Each foot of a toy robot has one driven wheel, and this axle joins it to the last gear. Places are along the axle from the middle of the tyre.

- Plain plastic bearings: a cup with a 2.12 mm bore, open at -7.45 and closed at -12.25; a 2.92 mm bore from 8.4 to 9.8; a 2.12 mm bore from 17.7 to 18.9.
- The wheel's hub lies between -3 and 8.2, the gear's between 15.25 and 17.45. Both are plastic and will be bored to suit.
- It carries 70 mN m from gear to wheel when the motor stalls, and about 1.5 N of weight.
- Wheel and gear must end up in the right places when a worker pushes them on by hand press.
- Damp floors mustn't rust it.
- 400,000 a year.

Plastic hubs slip on a smooth pin, and a plain pin gives the worker no stop. So the axle is stepped: 2.8 mm thick from 1.7 to 15.25, and 2.0 mm at both ends. Wheel and gear are pressed on from opposite ends until they meet the shoulders, and the ends are knurled under them to carry the torque.

The thick middle also runs in the 2.92 mm bearing, and the thin ends in the 2.12 mm ones.

The thinnest section decides the strength: 70 N mm on a 2 mm bar gives 70 / 1.57 = 45 MPa, low for steel.

At 400,000 a year, turning would cut half of a 2.8 mm bar's ends into chips. Heading forms both ends from cut wire in soft C10C steel, and the knurl is rolled on afterwards. Nickel plating keeps rust off. The axle is 31 mm long, with its ends bevelled by 0.3 mm to start the press fits.

CAD program (CadQuery, mm):

```python
"""Axle, along z. z = 0 is its end at -12, so the middle of the tyre lies at z = 12. Knurled under wheel and output gear."""

import cadquery as cq

PIN_D = 2
GEAR_X = (10.25, 12.75, 15.25)
AXLE_X = (-12, 19)
SHANK_D, SHANK_X = 2.8, (1.7, GEAR_X[2])  # the axle's thick middle: wheel and output gear are pressed up to its shoulders


def axle_profile(point=0.3):
    """Radius, place along the axle."""
    length, start, end, r = AXLE_X[1] - AXLE_X[0], SHANK_X[0] - AXLE_X[0], SHANK_X[1] - AXLE_X[0], PIN_D / 2
    return [(0, 0), (r - point, 0), (r, point), (r, start), (SHANK_D / 2, start), (SHANK_D / 2, end), (r, end), (r, length - point), (r - point, length), (0, length)]


axle = cq.Workplane("XZ").polyline(axle_profile()).close().revolve(360, (0, 0, 0), (0, 1, 0))

result = axle
```
